This piece joins the roll drive of a welding robot's forearm to the beam that carries the wrist. Torch lead and wrist wires pass through it.

Datum: the drive's output face and the roll axis; "up" is away from the wires.
- Output: 118 mm pilot; M5 threads on a 104 mm circle, every 36° from 18°, except at 198° and 342° (0° sideways, 90° up).
- Behind the datum, fixed parts begin at 6 mm (130 mm across) and at 8 mm (174 mm across). The drive's motor is fixed too: it stands beside this part, 90 mm from the axis, and reaches 45 mm past the datum.
- Beam: its rear face is at 198 mm. M6 screws at 36, 72, 108 and 144° on a 118 mm circle, and at 265 and 275° on 140 mm. Two 6 mm dowels 70 mm to each side, 8 mm up.
- A 28 mm tube runs along the axis. A loose 9 mm harness starts beside it and leaves 49 mm below the axis.
- A sleeve lines the drive's bore. Its 68 mm flange lies flush in the output, and this part keeps it there.
- At zero roll a 2 mm notch in this part's rear rim, at 0°, meets one in the fixed 174 mm face. An M6 screw in the rim's side, at 150° and level with the datum, marks the roll angle.
- About 460 N m bending and 92 N m torsion.
- 400 a year.

The harness decides the section. It leaves 49 mm below the axis, outside a round tube of 88 mm, so a duct opens below, 108 mm wide at the rear and 100 at the front, and lets it drift down to its exit.

That hollow shape suits a sand casting in A356-T6 with two cores; 400 a year does not carry a steel die. The round part is 88 mm outside with 7 mm walls. A closed tube of that size would see 460 N m / 33,400 mm³ = 14 MPa, and the duct makes the section deeper.

At the rear a 10 mm web takes the M5 screws. Their heads lie deep inside, so 14 mm passages run from the front face for the driver. The rim reaches 5 mm back over the pilot, 1 mm short of the nearest fixed part.

The front flange is about 164 mm across, to hold both bolt circles and the dowels. Both ends are milled, so that they are square to the roll axis.

CAD program (FreeCAD, mm):

```python
"""Forearm tube. The roll axis is x and up is z; J4 is the roll drive, and its output face, the datum, lies at x = 212."""

import math
import FreeCAD as App
import Part
from FreeCAD import Vector

DRAFT = math.tan(math.radians(1.2))
STOCK = 2.5  # on the machined faces of castings
LEAD_IN = 0.5
PITCH = {3: 0.5, 4: 0.7, 5: 0.8, 6: 1, 8: 1.25, 10: 1.5, 16: 2}
CLEAR = {3: 3.4, 4: 4.5, 5: 5.5, 6: 6.6, 8: 9, 10: 11, 16: 18}
CENTRE = [(0, 0)]
ZERO_NOTCH = (2, 1)


def seat(way, level, spot=(0, 0)):
    """The place at a spot of a face, with its z along way."""
    axis, sign = "XYZ".index(way[1]), int(way[0] + "1")
    origin = Vector(*spot[:axis], level, *spot[axis:])
    x = Vector(0, 1, 0) if axis == 0 else Vector(1, 0, 0)
    z = Vector(*[sign * (k == axis) for k in range(3)])
    return App.Placement(origin, App.Rotation(x, z.cross(x), z, "ZXY"))


def turn(axis, angle):
    return App.Placement(Vector(0, 0, 0), App.Rotation(axis, angle))


def circle(pcd, angles):
    """Spots on a bolt circle, at the given angles."""
    return [(pcd / 2 * math.cos(math.radians(a)), pcd / 2 * math.sin(math.radians(a))) for a in angles]


def box(u0, v0, u1, v1, r):
    return [(u0, v0, r), (u1, v0, r), (u1, v1, r), (u0, v1, r)]


def outline(corners, inset=0):
    """The wire round corners (u, v, radius), which run anticlockwise, less an inset all round."""
    bends = []
    for before, (u, v, r), after in zip([corners[-1], *corners], corners, [*corners[1:], corners[0]]):
        here = Vector(u, v, 0)
        a = (here - Vector(before[0], before[1], 0)).normalize()
        b = (Vector(after[0], after[1], 0) - here).normalize()
        bend = math.atan2(a.cross(b).z, a.dot(b))
        side, inward = math.copysign(1, bend), Vector(-a.y - b.y, a.x + b.x, 0).normalize()
        here = here + inward * (inset / math.cos(bend / 2))
        r = max(r - side * inset, 1) if r else 0
        run = r * abs(math.tan(bend / 2))
        bends.append((here - a * run, here + inward * (side * r * (1 / math.cos(bend / 2) - 1)), here + b * run))
    edges = []
    for bend, following in zip(bends, [*bends[1:], bends[0]]):
        if (bend[0] - bend[2]).Length > 1e-6:
            edges.append(Part.Arc(*bend).toShape())
        if (following[0] - bend[2]).Length > 1e-6:
            edges.append(Part.LineSegment(bend[2], following[0]).toShape())
    return Part.Wire(edges)


def turned(profile, at):
    """A body of revolution about the z of a place, from corners (r, z) or (r, z, radius), anticlockwise."""
    face = Part.Face(outline([(*p, 0)[:3] for p in profile]))
    face = face.transformed(turn(Vector(1, 0, 0), 90).toMatrix())
    return face.revolve(Vector(0, 0, 0), Vector(0, 0, 1), 360).transformed(at.toMatrix())


# places along the roll axis, whose profiles start at the top or at the bottom
FROM_TOP = seat("+X", 0) * turn(Vector(0, 0, 1), 90)
FROM_BOTTOM = seat("+X", 0) * turn(Vector(0, 0, 1), -90)


def barrel(profile):
    """A round casting that lies along x in the parting; its two ends lean for draft."""
    r, ends = max(p[0] for p in profile) + 5, [p[1] for p in profile]
    low, high, lean = min(ends) + 0.1, max(ends) - 0.1, r * DRAFT
    points = [(low, 0), (low + lean, -r), (high - lean, -r), (high, 0), (high - lean, r), (low + lean, r), (low, 0)]
    sides = Part.Face(Part.makePolygon([Vector(x, y, -r) for x, y in points])).extrude(Vector(0, 0, 2 * r))
    return turned(profile, FROM_TOP).common(sides)


def seats(way, level, spots, d, height, fit=False):
    """Round recesses, from their floor."""
    r = d / 2
    mouth = [(r, height - LEAD_IN), (r + LEAD_IN, height)] if fit else [(r, height)]
    return [turned([(0, 0), (r, 0), *mouth, (0, height)], seat(way, level, s)) for s in spots]


def holes(way, level, spots, d, depth, kind="drill"):
    """Drilled, tapped or reamed holes, from the mouth; the cutters stand 1 proud of it."""
    r = d / 2
    if kind == "tap":
        core, floor = r - PITCH[d] / 2, -depth - 4 * PITCH[d]
        profile = [(0, floor), (core, floor), (core, -depth), (r, -depth), (r, 1), (0, 1)]
    else:
        profile = [(0, -depth), (r, -depth), (r, 1), (0, 1)]
    return [turned(profile, seat(way, level, s)) for s in spots]


def zero_notch(face, outer, inner):
    """A radial notch along +y in a face that looks along -x."""
    width, depth = ZERO_NOTCH
    corners = box(inner - width / 2, -width / 2, outer + width / 2, width / 2, width / 2)
    notch = Part.Face(outline(corners)).extrude(Vector(0, 0, depth))
    return [notch.transformed(seat("-X", face + depth).toMatrix())]


J4_SEAT = 190
J4_FACE, J4_OUTPUT = 22, 118
J4_OUT_PCD, J4_OUT_SCREW, J4_OUT_ANGLES = 104, 5, (18, 54, 90, 126, 162, 234, 270, 306)
SLEEVE_X = J4_SEAT + J4_FACE  # its flange lies in the J4 output
TUBE_R, TUBE_WALL, CUP_R, CUP_FRONT, TUBE_END = 44, 7, 81, 268, 410
TUBE_WEB = SLEEVE_X + 10
DUCT_ROWS = [(216, 54, -69), (404, 50, -63)]  # along the tube, half width, underside
BEAM_BOLTS = circle(118, (36, 72, 108, 144)), circle(140, (265, 275))  # the beam's upper and lower screws
BEAM_DOWELS = [(-70, 8), (70, 8)]
J4_SPOTS = circle(J4_OUT_PCD, J4_OUT_ANGLES)
CUP_TURN = turn(Vector(1, 0, 0), 60)
TUBE_FEATURES = [
    seats("-X", SLEEVE_X - 5, CENTRE, 2 * CUP_R + 8, STOCK + 3),
    seats("-X", SLEEVE_X, CENTRE, J4_OUTPUT, 5, True),
    holes("-X", SLEEVE_X, J4_SPOTS, CLEAR[J4_OUT_SCREW], 10 + STOCK),
    seats("+X", TUBE_END, CENTRE, 2 * CUP_R + 10, STOCK + 3),
    seats("+X", TUBE_WEB, J4_SPOTS, 14, TUBE_END - TUBE_WEB),  # the driver's way to the J4 screws
    holes("+X", TUBE_END, BEAM_BOLTS[0] + BEAM_BOLTS[1], 6, 16, "tap"),
    holes("+X", TUBE_END, BEAM_DOWELS, 5.98, 15, "ream"),
    zero_notch(SLEEVE_X - 5, CUP_R + 4, CUP_R - 6),
    # the screw that the J4 angle is read by
    [h.transformed(CUP_TURN.toMatrix()) for h in holes("+Z", CUP_R + 2, [(212, 0)], 6, 12, "tap")],
]


def duct_section(x, half, low, wall):
    corners = [(-half, low + 2, 18), (0, low, 0), (half, low + 2, 18), (half, -20, 9), (30, 4, 0), (-30, 4, 0), (-half, -20, 9)]
    return outline(corners, wall).transformed(seat("+X", x).toMatrix())


def tube_shank():
    duct = Part.makeLoft([duct_section(*row, 0) for row in DUCT_ROWS], True, False)
    rod = Part.makeCylinder(TUBE_R, 192, Vector(0, 0, 214)).transformed(FROM_BOTTOM.toMatrix())
    return duct.fuse(rod).removeSplitter()


def tube_body():
    rear, front, floor = SLEEVE_X - 7 - STOCK, TUBE_END + STOCK + 2, TUBE_WEB + STOCK
    cup = barrel([(0, rear), (CUP_R + 2, rear), (CUP_R + 2, 219, 1), (CUP_R, 221), (CUP_R, CUP_FRONT + 2, 5), (0, CUP_FRONT + 2)])
    # the cup is hollow round the upper half of the shank
    hollow = turned([(0, floor), (CUP_R - 8, floor, 4), (CUP_R - 7, CUP_FRONT + 20), (0, CUP_FRONT + 20)], FROM_BOTTOM)
    cup = cup.cut(hollow.common(Part.makeBox(100, 200, 100, Vector(200, -100, -8))))
    flange = barrel([(0, 395), (CUP_R + 1, 395, 5), (CUP_R + 1, front), (0, front)])
    return cup.fuse(tube_shank()).fuse(flange).removeSplitter()


def tube_core():
    floor = TUBE_WEB + STOCK
    duct = Part.makeLoft([duct_section(x, *row[1:], TUBE_WALL) for x, row in zip((floor, TUBE_END + 30), DUCT_ROWS)], True, False)
    bore = turned([(0, 175), (29, 175), (29, floor, 5), (TUBE_R - TUBE_WALL, floor), (TUBE_R - TUBE_WALL, TUBE_END + 30), (0, TUBE_END + 30)], FROM_BOTTOM)
    return duct.fuse(bore).removeSplitter()


tube = tube_body().cut(tube_core())
for cutters in TUBE_FEATURES:
    tube = tube.cut(cutters)

result = tube
Part.show(result)
```
